We need the screw that raises and lowers the upper arm of a wire-cutting machine, 60 a year. It hangs upright from one bearing unit; nothing holds its lower end.

Take the underside of the bearing's inner rings as zero. The rings have a 15 mm bore and reach up to 36. A slotted nut M15x1, 5 mm wide, clamps them. A belt pulley, 12 mm bore, sits from 42 to 70, with an M4 set screw at 66.

The arm's bronze nut is threaded Tr20x4 and is 55 mm long. Its lower end travels from 292 to 722 below zero, and may overrun by 4 mm. The well round the screw is 68 mm wide, its back wall is 27 mm from the axis and its floor 822 mm below zero.

The drive gives 3.4 N m at 140 rpm. The axial load is 1600 N, 2200 N at peak. The arm must stay up without power.

The screw hangs, so the arm's weight pulls it straight and the free lower end does no harm. A Tr20x4 thread has a lead angle of atan(4/(π x 18)) = 4 degrees. Steel on bronze has a friction angle near 6 degrees, so the arm stays where it stops.

I turn it from C45 in one piece. The thread reaches 740 mm below the shoulder, 14 mm past the nut's lowest overrun. Above the shoulder the diameter steps down to 15 mm up to 42, with M15x1 from 35, so the lock nut pulls the rings onto the 20 mm shoulder. Then 12 mm runs up to 70 for the pulley.

The pull passes through the M15 thread, the thinnest section it meets: 2200 N / 149 mm2 = 15 MPa. Size is set by the bearing and the thread, not by strength. A flat 1 mm deep, from 54 to the top, gives the pulley's set screw a seat. The upper end has a 1 mm chamfer. At the lower end that is too little: the Tr20x4 thread is 2.25 mm deep, so 1.25 mm of its first turn would stay as a thin, sharp edge that can catch in the bronze nut. The chamfer there is 2.5 mm; of the 14 mm below the nut, 11.5 mm keep their full thread. The edge at 42, where the lock nut starts, has a chamfer of 0.7 mm, as the M15x1 thread is 0.61 mm deep. It begins at 41.3, just above the tightened nut, which ends at 41.

CAD program (FreeCAD, mm):

```python
"""Lift screw."""

import FreeCAD as App
import Part
from FreeCAD import Vector

LIFT_THREAD = 740


def stepped(start, *steps, lead_in=0.5):
    """A shaft along z, chamfered at its start: each step is (diameter, where it ends); a third number chamfers that end."""
    profile, z = [], start
    for d, end, *chamfer in steps:
        profile += [(d / 2, z), *[(d / 2, end - c) for c in chamfer], (d / 2 - sum(chamfer), end)]
        z = end
    first = profile[0][0]
    profile = [(0, start), (first - lead_in, start), (first, start + lead_in), *profile[1:], (0, z)]
    points = [Vector(r, 0, h) for r, h in profile]
    face = Part.Face(Part.makePolygon(points + points[:1]))
    return face.revolve(Vector(0, 0, 0), Vector(0, 0, 1), 360)


screw = stepped(-LIFT_THREAD, (20, 0), (15, 42, 0.7), (12, 70, 1), lead_in=2.5)  # Tr20x4 and M15x1; where the nuts start, the chamfers are deeper than the threads
screw = screw.cut(Part.makeBox(12, 2, 16, Vector(-6, 5, 54)))

result = screw
Part.show(result)
```
